- Covers and carries a small loudspeaker in the side of a robot's head, for spoken prompts.
- Datum: centre of an oval hole, 60 × 34 mm, long side level, in a 3 mm wall.
- That wall bows outward from front to back with a 600 mm radius and leans in 1.5° toward the top.
- Loudspeaker: 42 × 28 mm flat frame, open over 37 × 23 mm, 18 g, taped on from inside.
- Fitted from inside the head. A finger pushing from outside must not drive it in easily.
- Wiped with disinfectant; 600 a year.

One side has to follow a bowed, leaning wall and the other has to be flat for the speaker's tape. A sheet-metal grille would need a separate speaker frame, so I print both sides as one piece in black resin, which needs no paint.

The plug fills the oval with 0.2 mm all round and stands 0.8 mm proud. Behind the wall a 68 × 42 mm flange laps the hole by 4 mm on every side, a band for the glue that holds against a push. Its back is flat; its front follows the wall, so it is 3 mm thick in the middle and about 2 mm at the ends.

Twenty-eight holes of 2.5 mm, seven by four at 5 mm pitch, cover 32.5 × 17.5 mm. They all lie within the speaker's 37 × 23 mm opening, so none is blocked by its frame.

The model, in CadQuery:

```python
"""Speaker grille. Built on the middle of the head's right side.
The origin is on the floor at the robot's axis, not at the hole: x points out through the wall, z up.
The hole's centre, on the wall's outer face, lies at (187.2, 0, 1078)."""

from math import radians, tan
import cadquery as cq

WALL = 3                                # all formed covers
FIT = 0.2                               # glue line round an inset piece
DRAFT = 1.5                             # the lean of formed walls
COLUMN_X, SIDE_R = 188, 600
HEAD_Z = 1047
RIDGE_Z = 1134
GRILLE_W = 60
GRILLE_H = 34
GRILLE_Z = 1078
GRILLE_BACK = 181


def lean(height, draft=DRAFT):
    """How far a formed wall draws in over a height."""
    return height * tan(radians(draft))


def head_wall(inset):
    """The drafted side wall of the head, as a solid cone about the centre of the side's arc."""
    r, height = SIDE_R - inset, RIDGE_Z + 10 - HEAD_Z
    return (
        cq.Workplane("XZ", origin=(COLUMN_X - SIDE_R, 0, HEAD_Z))
        .polyline([(0, 0), (-r, 0), (lean(height) - r, height), (0, height)])
        .close()
        .revolve(360, (0, 0, 0), (0, 1, 0))
    )


back = cq.Workplane("YZ", origin=(GRILLE_BACK, 0, GRILLE_Z))

flange = back.slot2D(GRILLE_W + 8, GRILLE_H + 8).extrude(12).intersect(head_wall(WALL + FIT))

# What fills the opening of the cover, from inside up to the outer skin.
plug = (
    back.slot2D(GRILLE_W - 2 * FIT, GRILLE_H - 2 * FIT)
    .extrude(12)
    .intersect(head_wall(-0.8))
    .cut(head_wall(WALL + 1))
)

holes = back.rarray(5, 5, 7, 4).circle(1.25).extrude(12)

result = flange.union(plug).cut(holes)
```
